Design the piece that braces the front of a column's foot against the beam it stands on, in a frame that holds a patient. Measure from the corner where the column's front face meets the beam's top: the column has a vertical 10 mm slot that takes M8 slot nuts at any height, and the 60 mm wide beam has an M8 thread, 16 mm deep, 47 mm ahead of the column. When the patient falls, the column tips forward and the beam pushes up on the piece at that thread with about 4.5 kN. Another fitting begins 224 mm up the column. The frame rolls indoors and shakes its joints; we need 40 pieces a year.

The upward push at 47 mm has to reach the column as bending, so the piece is an L with a thick corner. At 40 a year a casting pattern would not pay. It is milled on its side from a 6061-T6 block, which gives the whole outline in one setting.

The upright is 16 mm thick, 44 mm wide and 157 mm high. Three M8 screws at 68, 105 and 142 mm spread the moment along the slot. At the lowest hole the stress is 4,500 × 39 / 1,493 = 118 MPa, under half the alloy's yield, even without help from the column behind it.

The toe is 18 mm thick and 60 mm long, with a 9 mm hole over the beam's thread. A sloping web fills the inner corner, and its 10 mm radii suit an ordinary end mill.

The part in CadQuery (millimetres):

```python
"""Foot bracket."""

import cadquery as cq

CLEAR = {3: 3.4, 4: 4.5, 5: 5.5, 6: 6.6, 8: 9, 10: 10.5, 12: 13}
foot_width, foot_t, foot_high, foot_long, foot_toe, foot_screws, foot_toe_x = 44, 16, 157, 60, 18, (68, 105, 142), 47

# (x, z) corners; (x, z, r) is a rounded one
corners = [(0, 0), (foot_long, 0), (foot_long, foot_toe, 2), (34, foot_toe, 10), (foot_t, 40, 10), (foot_t, foot_high, 2), (0, foot_high)]
part = (
    cq.Workplane("XZ", origin=(0, foot_width / 2, 0))
    .polyline([c[:2] for c in corners])
    .close()
    .extrude(foot_width)
)
for x, z, r in (c for c in corners if len(c) == 3):
    part = part.edges(cq.selectors.NearestToPointSelector((x, 0, z))).fillet(r)

wall_holes = (
    cq.Workplane("YZ")
    .pushPoints([(0, z) for z in foot_screws])
    .circle(CLEAR[8] / 2)
    .extrude(foot_t)
)
toe_hole = cq.Workplane("XY").center(foot_toe_x, 0).circle(CLEAR[8] / 2).extrude(foot_toe)

result = part.cut(wall_holes).cut(toe_hole)
```
